The cockpit of a jet-shaped toy has a small grey pane on each side of its foam nose. The panes are for looks only.

- Each pane lies in a flat-floored recess. From a point on the floor, its corners are at (-5.6, -2.6), (5.6, 0), (5.6, 3) and (-5.6, 2.1) mm.
- The recess has sharp corners, and its sides flare outward at 45°.
- The recess on the other side of the nose is the mirror image.
- The pane must look glossy, lie flat and add next to no weight.
- A child's fingers will touch it, so no sharp points.
- 200,000 panes a year.

A flat, glossy pane doesn't need a mould. I cut it from 0.5 mm PET film with a steel-rule die, which suits 200,000 a year and keeps the film's own gloss. One pane weighs 43 mm² x 0.5 mm x 1.38 mg/mm³, about 0.03 g.

The outline follows the recess floor edge for edge. The flared sides guide the pane down and leave up to 0.5 mm round its outer face. I round the four corners to 0.8 mm. That removes the sharp points, keeps the pane out of the recess's corners, where foam beads fill least cleanly, and is easy to bend into a steel rule.

The other side needs the mirror image. A plain plate gives that when it is turned over, since both faces of the film are glossy, so one die and one part serve both sides.

CAD program (FreeCAD, mm):

```python
"""Side window. z = 0 is the middle of the film's thickness; the recess's floor is at z = -0.25."""

import FreeCAD as App
import Part
from FreeCAD import Vector

WINDOW = [(-5.6, -2.6), (5.6, 0), (5.6, 3), (-5.6, 2.1)]
WINDOW_T, WINDOW_CORNER = 0.5, 0.8

points = [Vector(x, y, -WINDOW_T / 2) for x, y in WINDOW]
pane = Part.Face(Part.makePolygon(points + points[:1])).extrude(Vector(0, 0, WINDOW_T))
corners = [e for e in pane.Edges if abs(e.Vertexes[0].Z - e.Vertexes[1].Z) > WINDOW_T / 2]
pane = pane.makeFillet(WINDOW_CORNER, corners)

result = pane
Part.show(result)
```
